This part turns a piston's stroke into the opposite motion of two gripper jaws. Datum: the shoulder on the piston rod's nose; sizes in mm.
- Rod: a 3.98 pin reaches 1.5 ahead of the shoulder; flats 4.5 apart run 1.2 behind it; the pin has an M2.5 thread. The rod pushes with 151 N and moves 4.6 rearward.
- Jaws: hardened legs with flat faces 3.2 above and below the axis. Each has a groove 4 wide and 2.1 deep, at 33° to the axis, the two slanting oppositely. The grooves cross the axis 0.15 ahead of the shoulder.
- With the jaws closed, the legs' faces are clear to 9.5 either side of the axis.
- A cover stands 4.9 ahead of the shoulder.
- With the jaws closed, the head's floor lies 5 behind the shoulder; it has a 12.5 hole round the axis, 1 deep, which the part's middle may dip into.
- Each groove takes up to 88 N sideways, which twists the part about the rod.
- Greased, 10 million cycles; 1,000 a year.

Sliding under load for 10 million cycles calls for hard faces, so I mill the part from 16MnCr5, case-harden it and grind the working surfaces.

A lug on each side, 3.97 mm wide and slanted at 33°, runs in its groove with 0.03 mm of play. It ends 4.9 mm from the axis, short of the groove's rounded corners.

The lugs' side forces are 7.8 mm apart and form a couple. The bar is therefore 18 mm long across the axis, with a pad at each end 6.37 mm thick between the legs. The pads are 15.6 mm apart and take 88 × 7.8 / 15.6 = 44 N each. The bar between them is 6 mm thick, so on the bar only the pads need grinding.

A ground 4 mm bore centres the part on the rod's pin, and a 4.6 mm slot fits the flats. The bar ends 3.2 mm ahead of the shoulder, which leaves 1.7 mm for a low screw head.

The model, in CadQuery:

```python
"""Wedge. x runs rearward along the piston's axis, z up; the shoulder on the rod's nose is at x = -10.2 (NOSE_X)."""

from math import cos, radians, sin
import cadquery as cq

WEDGE_ANGLE = 33
EDGE = 0.3
FINE_EDGE = 0.2
M2_5_CLEAR = 2.9
KEY_WIDTH = 4.6
KEY_DEPTH = 1
PIN_D = 4
LUG_PLAY, PAD_PLAY = 0.03, 0.03
WEDGE_X, WEDGE_LENGTH, WEDGE_WIDTH, WEDGE_THICKNESS = -9.2, 4.2, 18, 6
HUB_WIDTH, PAD_WIDTH = 6.6, 2.4
PIN_BORE_DEPTH, PIN_MOUTH_D = 1.7, 4.4
LUG_LENGTH, LUG_SPAN, LUG_CHAMFER = 2.3, 9.8, 0.3
LUG_X = WEDGE_X - LUG_LENGTH / 2
GROOVE_WIDTH = 4
JAW_LEG_Z = 3.2


def across(x):
    """The plane square to the piston's axis at x, looking to the rear; its sketch axes are y and z."""
    return cq.Workplane("YZ", origin=(x, 0, 0))


NOSE_X = WEDGE_X - KEY_DEPTH
SLANT = radians(WEDGE_ANGLE)
SLANT_SECTION = cq.Plane((LUG_X, 0, 0), xDir=(sin(SLANT), cos(SLANT), 0), normal=(cos(SLANT), -sin(SLANT), 0))  # square to the upper lug's groove

# A bar, centred and keyed on the rod's nose, with a slanted lug for each jaw. The lugs try to twist it: ground pads at its ends bear that on the jaws' legs
lug = (
    cq.Workplane(SLANT_SECTION)
    .center(0, LUG_SPAN / 4)
    .rect(GROOVE_WIDTH - LUG_PLAY, LUG_SPAN / 2)
    .extrude(HUB_WIDTH, both=True)
    .faces(">Z")
    .edges()
    .chamfer(LUG_CHAMFER)
    .intersect(cq.Workplane(origin=(LUG_X, 0, 0)).box(LUG_LENGTH, HUB_WIDTH, 2 * LUG_SPAN))
)
wedge = lug.union(lug.rotate((0, 0, 0), (1, 0, 0), 180))

# hub with the slot for the nose's flats
wedge = (
    wedge.union(across(WEDGE_X).rect(HUB_WIDTH, WEDGE_THICKNESS).extrude(-KEY_DEPTH))
    .cut(across(WEDGE_X).rect(HUB_WIDTH, KEY_WIDTH).extrude(-KEY_DEPTH))
    .edges("|Y")
    .edges(
        cq.selectors.BoxSelector(
            (WEDGE_X - 0.1, -HUB_WIDTH, -KEY_WIDTH / 2 - 0.1),
            (WEDGE_X + 0.1, HUB_WIDTH, KEY_WIDTH / 2 + 0.1),
        )
    )
    .chamfer(EDGE)
)

# bar with its pads
bar = (
    cq.Sketch()
    .rect(WEDGE_WIDTH, 2 * JAW_LEG_Z - PAD_PLAY)
    .vertices()
    .chamfer(FINE_EDGE)
    .reset()
    .rect(WEDGE_WIDTH - 2 * PAD_WIDTH, LUG_SPAN, mode="s")
    .rect(WEDGE_WIDTH - 2 * PAD_WIDTH, WEDGE_THICKNESS)
    .clean()
)
wedge = wedge.union(across(NOSE_X).placeSketch(bar).extrude(KEY_DEPTH - WEDGE_LENGTH))

# seat for the nose's pin, and the screw's hole
wedge = (
    wedge.copyWorkplane(across(NOSE_X))
    .pushPoints([(0, 0)])
    .cskHole(PIN_D, PIN_MOUTH_D, 118, depth=PIN_BORE_DEPTH)
    .pushPoints([(0, 0)])
    .hole(M2_5_CLEAR)
)

result = wedge
```
